The middle section of a micro servo's case holds the motor and sensor below and starts the gear train above. Heights z count from the servo's base, y from its centre.

- Motor: 10 mm can, 8 across flats in y, front at z 14.5, y −6; nose 4 × 0.6.
- Sensor: 9 mm body, front at z 14.5, y 5.3; bush 3 × 0.75, peg 1.2 mm at y 8.8.
- Gear pin: 1 mm, y −0.5, foot at z 12.7, about 10 N sideways.
- On the pin a gear, 9.42 mm across, stands at z 15.5 and is 0.7 thick. On the sensor's axis another, 9.88 mm across, stands at z 16.5 and brings down 20 N.
- Covers meet it at z 5.6 and 16.2; the upper one's room is 10.2 × 20.9.
- Four 1.2 mm screws pass at x ±4.65, y ±10.15.
- Circuit board: top at z 7.2, back edge y 9.
- Three 1.1 mm cores leave at +y, lying on z 2.5, and need strain relief.
- Panel cut-out: 23.5 × 12.5.
- 1,000,000 a year.

The motor nose, sensor bush and gear pin all sit in one 0.8 mm deck, so a single PA6 injection moulding sets the distances between them.

The deck's top is at z 15.3, 0.9 below the upper seam, which gives height to the gears. The pin sits 2.8 mm deep in a boss whose top carries the first gear. The second gear stands on a half ring, because a full one would foul the first wheel.

Motor and sensor push in from below on four and six crush ribs, each flattened by 0.1 mm, so the bought bodies need no close tolerance. A partition and two ribs hold the motor's flats.

Outer walls are 0.85 mm. The screw holes are cored from both ends, since one 10.6 mm core with draft would thin the walls beside it. A rim locates the upper cover and a rebate the lower one. A tongue reaches down to z 3.35 and squeezes the 1.1 mm cores into 0.85 mm.

The model, in CadQuery:

```python
"""Middle case."""

from math import cos, radians, sin, tan
import cadquery as cq

CASE_W, CASE_L, CORNER_R = 11.9, 22.8, 1.0
LOWER_SEAM = 5.6
UPPER_SEAM = 16.2
DRAFT = 0.5
INSIDE_R = 0.25
WALL = 0.85
FIT = 0.05  # a side, between the case parts
LIP_T, LIP_H = 0.4, 0.5  # stepped lip of the lower seam
GEAR_DECK_UNDER, GEAR_DECK = 14.5, 15.3  # sunk below the upper seam, for wide teeth
GEAR_ROOM_W, GEAR_ROOM_L = 10.2, 20.9
RIM_T, RIM_GAP = 0.6, 4.8  # a rim locates the top cover, and is open beside the first and the second wheel
SLACK = 0.15  # between the motor or the board and what backs it, so that the seams always close
CRUSH, CRUSH_R, CRUSH_L = 0.1, 0.35, 2.4  # ribs that the motor and the potentiometer flatten
OUTPUT_Y, PIN_Y = 5.3, -0.5
MOTOR_Y = -6.0
SCREW_X, SCREW_Y = 4.65, 10.15
SCREW_CLEAR = 1.3
SCREW_BOSS_R = 1.1
THREAD_BOSS_R = 1.25
CENTRING = 0.02  # on the diameter of the motor's nose and the potentiometer's bush
WHEEL_GAP = 0.3
LEAD_IN = 0.3
FIRST_FACE = 0.7
FIRST_Z = GEAR_DECK + 0.2
SECOND_Z = FIRST_Z + FIRST_FACE + WHEEL_GAP
PIN_D = 1.0
PIN_Z = 12.7
PIN_BOSS_R = 1.3
MOTOR_FLATS = 8.0
MOTOR_NOSE_D = 4.0
MOTOR_RIB_X = 2.0
POT_D = 9.0
POT_SEAT_H = 3.0
POT_BUSH_D = 3.0
POT_PEG_D, POT_PEG_Y, POT_SEAT_D, POT_SEAT_WALL, POT_SEAT_TIE_Y = 1.2, 3.5, POT_D + 2 * FIT, 0.7, 2.0
BOARD_BACK = 9.0
BOARD_T = 0.8
BOARD_Z = 6.4
RIB_T = 0.7
LEDGE = 1.4
EXIT_W = 4.5
EXIT_Z = 2.5
EXIT_H = 0.85


def polar(r, angle):
    return r * cos(radians(angle)), r * sin(radians(angle))


def drafted(plan, start, end):
    """The plan at height start, drawn to height end and narrowing by the draft."""
    return cq.Workplane(origin=(0, 0, start)).placeSketch(plan).extrude(end - start, taper=DRAFT)


def box_plan(width, length, radius, *places):
    return cq.Sketch().push(places or [(0, 0)]).rect(width, length).reset().vertices().fillet(radius)


def corners_plan(radius):
    """The four corners of the case, each rounded about its screw."""
    side = 6.0
    x, y = SCREW_X - radius + side / 2, SCREW_Y - radius + side / 2
    return box_plan(side, side, radius, (-x, -y), (x, -y), (-x, y), (x, y))


def block(width, length, bottom, top, y=0):
    return cq.Workplane(origin=(0, y, bottom)).rect(width, length).extrude(top - bottom)


def cylinder(radius, bottom, top, y):
    return cq.Workplane(origin=(0, y, bottom)).circle(radius).extrude(top - bottom)


def room(width, length, boss_r, bottom, top, taper=0):
    """The inside of the case, between its walls and its screw bosses."""
    plane = cq.Workplane(origin=(0, 0, bottom))
    bosses = plane.placeSketch(corners_plan(boss_r)).extrude(top - bottom, taper=-taper)
    return plane.rect(width, length).extrude(top - bottom, taper=taper).cut(bosses)


def mouth(d, size, at, way=1):
    """The cone that chamfers the mouth of a hole; way is 1 where the hole runs upward from it."""
    cone = cq.Solid.makeCone(d / 2 + size, d / 2 - 0.1, size + 0.1, cq.Vector(*at), cq.Vector(0, 0, way))
    return cq.Workplane(obj=cone)


def crush_rib(x, y):
    """Hangs from the gear deck, with a cone to lead in."""
    shoulder = GEAR_DECK_UNDER - CRUSH_L
    tip = shoulder - 2 * LEAD_IN
    return (
        cq.Workplane("XZ", origin=(x, y, 0))
        .polyline([(0, GEAR_DECK_UNDER), (CRUSH_R, GEAR_DECK_UNDER), (CRUSH_R, shoulder), (CRUSH_R / 3, tip), (0, tip)])
        .close()
        .revolve(360, (0, 0, 0), (0, 1, 0))
    )


ledge_z, seat_z = BOARD_Z + BOARD_T + SLACK, GEAR_DECK_UNDER - POT_SEAT_H
into_wall, partition_y = CASE_W - 1.5 * WALL, MOTOR_Y + MOTOR_FLATS / 2 + FIT + WALL / 2
case = drafted(box_plan(CASE_W, CASE_L, CORNER_R), LOWER_SEAM, UPPER_SEAM)

# Sunk gear deck, with its rim, its thrust pad and the half ring that carries the second gear and the output
rim_top = UPPER_SEAM + LIP_H
well = room(
    GEAR_ROOM_W - 2 * (FIT + RIM_T), GEAR_ROOM_L - 2 * (FIT + RIM_T), THREAD_BOSS_R + 2 * FIT, GEAR_DECK, rim_top
).union(block(GEAR_ROOM_W, RIM_GAP, GEAR_DECK, rim_top, PIN_Y))
rim = (
    room(GEAR_ROOM_W - 2 * FIT, GEAR_ROOM_L - 2 * FIT, THREAD_BOSS_R + 2 * FIT, UPPER_SEAM, rim_top)
    .cut(well)
    .cut(block(CASE_W, RIM_GAP, UPPER_SEAM, rim_top, OUTPUT_Y))
    .cut(block(RIM_GAP, CASE_W, UPPER_SEAM, rim_top, OUTPUT_Y))
    .edges(">Z")
    .chamfer(0.15)
)
ring_inner, ring_outer = POT_BUSH_D / 2 + 0.2, POT_BUSH_D / 2 + 1
half_ring = (
    cq.Workplane(origin=(0, OUTPUT_Y, GEAR_DECK))
    .moveTo(*polar(ring_inner, -20))
    .lineTo(*polar(ring_outer, -20))
    .threePointArc((0, ring_outer), polar(ring_outer, 200))
    .lineTo(*polar(ring_inner, 200))
    .threePointArc((0, ring_inner), polar(ring_inner, -20))
    .close()
    .extrude(SECOND_Z - GEAR_DECK)
)
case = case.cut(well).union(rim).union(cylinder(PIN_BOSS_R, GEAR_DECK, FIRST_Z, PIN_Y)).union(half_ring)

# Room, rebate, and the partition and ribs that hold the motor's flats
inside = (
    room(CASE_W - 2 * WALL, CASE_L - 2 * WALL, SCREW_BOSS_R, LOWER_SEAM, GEAR_DECK_UNDER, DRAFT)
    .faces(">Z")
    .edges()
    .fillet(INSIDE_R)
)
# The lips of the lower seam: along both sides and the motor end, between the screw bosses
lip_top = LOWER_SEAM + LIP_H + SLACK
rebate = room(
    CASE_W - 2 * (WALL - LIP_T), CASE_L - 2 * (WALL - LIP_T), SCREW_BOSS_R + 0.25, LOWER_SEAM, lip_top
).cut(block(CASE_W, 2 * (CASE_L / 2 - SCREW_Y + SCREW_BOSS_R + 0.25), LOWER_SEAM, lip_top, CASE_L / 2))
case = case.cut(inside).cut(rebate)
case = case.union(drafted(box_plan(into_wall, WALL, 0.1, (0, partition_y)), GEAR_DECK_UNDER, ledge_z))
for x in (-MOTOR_RIB_X, MOTOR_RIB_X):
    rib_plan = box_plan(WALL, WALL, 0.1, (x, MOTOR_Y - MOTOR_FLATS / 2 - FIT - WALL / 2))
    case = case.union(drafted(rib_plan, GEAR_DECK_UNDER, ledge_z))
    for side in (-1, 1):
        case = case.union(crush_rib(x, MOTOR_Y + side * (MOTOR_FLATS / 2 - CRUSH + CRUSH_R)))

# Seat of the potentiometer, boss of the pin, and the ledges over the board's back corners
tie_l = SCREW_Y - SCREW_BOSS_R / 1.5 - POT_SEAT_TIE_Y
seat = (
    cylinder(POT_D / 2 + POT_SEAT_WALL, seat_z, GEAR_DECK_UNDER, OUTPUT_Y)
    .union(block(into_wall, tie_l, seat_z, GEAR_DECK_UNDER, POT_SEAT_TIE_Y + tie_l / 2))
    .cut(
        block(
            2 * (SCREW_X - SCREW_BOSS_R) - 0.4,
            2 * (SCREW_Y - BOARD_BACK + LEDGE),
            seat_z,
            GEAR_DECK_UNDER,
            SCREW_Y,
        )
    )
    .union(block(RIB_T, 2 * WALL + 0.1, seat_z, GEAR_DECK_UNDER, SCREW_Y))
    .union(block(2 * PIN_BOSS_R, 2 * (PIN_Y - partition_y), seat_z, GEAR_DECK_UNDER, PIN_Y))
)
case = case.union(seat)
for side in (-1, 1):
    case = case.union(drafted(box_plan(LEDGE, LEDGE, 0.3, (side * SCREW_X, BOARD_BACK - 0.2)), seat_z, ledge_z))
case = case.cut(cylinder(POT_SEAT_D / 2, seat_z, GEAR_DECK_UNDER, OUTPUT_Y))
case = case.cut(mouth(POT_SEAT_D, 0.2, (0, OUTPUT_Y, seat_z)))
for angle in range(30, 360, 60):
    x, y = polar(POT_D / 2 - CRUSH + CRUSH_R, angle)
    case = case.union(crush_rib(x, OUTPUT_Y + y))

# Holes of the deck
for d, y in ((MOTOR_NOSE_D + CENTRING, MOTOR_Y), (POT_BUSH_D + CENTRING, OUTPUT_Y), (POT_PEG_D + FIT, OUTPUT_Y + POT_PEG_Y)):
    case = case.cut(cylinder(d / 2, GEAR_DECK_UNDER, GEAR_DECK, y))
    case = case.cut(mouth(d, 0.1, (0, y, GEAR_DECK_UNDER)))
case = case.cut(cylinder(PIN_D / 2, PIN_Z, FIRST_Z, PIN_Y))
case = case.cut(mouth(PIN_D, 0.15, (0, PIN_Y, FIRST_Z), -1))

# Screw holes, cored from both ends
half = (UPPER_SEAM - LOWER_SEAM) / 2
wide = SCREW_CLEAR / 2 + half * tan(radians(DRAFT))
screw_hole = (
    cq.Workplane("XZ")
    .polyline([
        (0, LOWER_SEAM),
        (wide, LOWER_SEAM),
        (SCREW_CLEAR / 2, LOWER_SEAM + half),
        (wide, UPPER_SEAM),
        (0, UPPER_SEAM),
    ])
    .close()
    .revolve(360, (0, 0, 0), (0, 1, 0))
)
for x in (-SCREW_X, SCREW_X):
    for y in (-SCREW_Y, SCREW_Y):
        case = case.cut(screw_hole.translate((x, y, 0)))

# Tongue that squeezes the lead's insulation by 0.25 mm
tongue = (
    block(EXIT_W - 2 * FIT, WALL, EXIT_Z + EXIT_H, LOWER_SEAM, (CASE_L - WALL) / 2)
    .faces("<Z")
    .edges()
    .chamfer(0.15)
)
case = case.union(tongue)

result = case
```
